Two uprights stand in the rounded front corners of a robot's electronics cabinet, keep its base plate and deck plate 438 mm apart and give the door its fixing. Each is held by one central M6 screw through either plate and shares a deck load of 300 N from people leaning on it; the door's inner skin, curved to a 95.5 mm radius, is drawn against the post by two M6 fasteners that reach 18.5 mm in, 64 and 373 mm above the base plate, and point along the corner's radius. The door is opened for service only, and 120 posts are needed a year.

Round bar fits this corner better than square. A flat 20 mm wide against a 95.5 mm inside radius touches only at its edges and leaves 10² / (2 × 95.5) = 0.5 mm behind each fastener, which would dent the door. A round post meets the skin along one line, right at the fasteners. It has no faces to square up with the cabinet, but its end screws don't set its angle: it must be turned until the cross holes point along the corner's radius before they are tightened.

It is 20 mm 6061-T6 bar, sawn to 438 mm, then drilled and tapped in a jig and anodised. The ends have M6 threads 16 mm deep. The two cross holes are tapped right through, so the 18.5 mm fastener ends never bottom.

Strength isn't in question: a cross hole leaves 196 of the bar's 314 mm², and even the whole 300 N on one post is 300 / 196 = 1.5 MPa there. The diameter is there for thread length and for metal round the M6 holes.

CAD program (CadQuery, mm):

```python
"""Door post."""

import cadquery as cq

PLATE_T = 8
TOP_PLATE_Z = 370
BASE_TOP_Z = TOP_PLATE_Z + PLATE_T
PANEL_TOP_Z = 832
ADAPTER_TOP_Z, DECK_PLATE_Z = BASE_TOP_Z + PLATE_T, PANEL_TOP_Z - PLATE_T
POST, POST_H = 20, DECK_PLATE_Z - ADAPTER_TOP_Z
LATCH_Z = (450, 759)


def post_ends(post):
    return post.faces(">Z").workplane().hole(6, 16).faces("<Z").workplane().hole(6, 16)


part = post_ends(cq.Workplane("XY").circle(POST / 2).extrude(POST_H))
latch_holes = (
    cq.Workplane("YZ")
    .pushPoints([(0, z - ADAPTER_TOP_Z) for z in LATCH_Z])
    .circle(6 / 2)
    .extrude(POST, both=True)
)

result = part.cut(latch_holes)
```
